The sample box of an acid cabinet is sprayed with water after each sample, and a seal round its door must keep spray and fumes inside. It lies in a frame's groove, 4 mm wide and 1.9 mm deep, which measures 444 x 424 mm outside with 12 mm corners and 436 x 416 mm inside with 8 mm corners; the flat back of the shut door stops 1 mm above the groove's edge. One hand latch closes the door, so the whole seal may push back with 120 N at most; it must stay in place when the door opens, bear traces of hydrofluoric and hydrochloric acid and peroxide at 5 to 40 °C, and be made 60 times a year.

Sealing a 1 mm gap with little force calls for a soft, thick seal. I choose closed-cell EPDM sponge, which doesn't soak up the spray, and laser-cut it as one ring, so there is no joint to leak.

The sheet is 4 mm thick. Groove and gap together leave 2.9 mm, so the door squeezes it by 1.1 mm, or 27.5%. A 3 mm sheet would be squeezed by only 0.1 mm, and any bow in the door would open it.

The softest grade pushes back with about 14 kPa. Over the ring, 4.4 mm wide as cut, that makes 1700 x 4.4 x 0.014 = 105 N, within the 120 allowed.

The band is cut 4.4 mm wide, 0.2 mm over the groove on each side. It is pressed in and grips the groove's walls, so it needs no glue and can be changed by hand.

The model, in CadQuery:

```python
"""Sample gasket."""

import cadquery as cq

GASKET_T = 4
GASKET_EDGES = (-3, -7)
GASKET_TIGHT = 0.2
SAMPLE = dict(w=450, h=430, r=15)


def opening(door, grow=0):
    return (
        cq.Workplane("XY")
        .rect(door["w"] + 2 * grow, door["h"] + 2 * grow)
        .extrude(GASKET_T)
        .edges("|Z")
        .fillet(door["r"] + grow)
    )


def gasket_band(door, tight=0):
    return opening(door, GASKET_EDGES[0] + tight).cut(opening(door, GASKET_EDGES[1] - tight))


# pressed into its groove; the shut door squeezes it by 1.1
seal = gasket_band(SAMPLE, GASKET_TIGHT)

result = seal
```
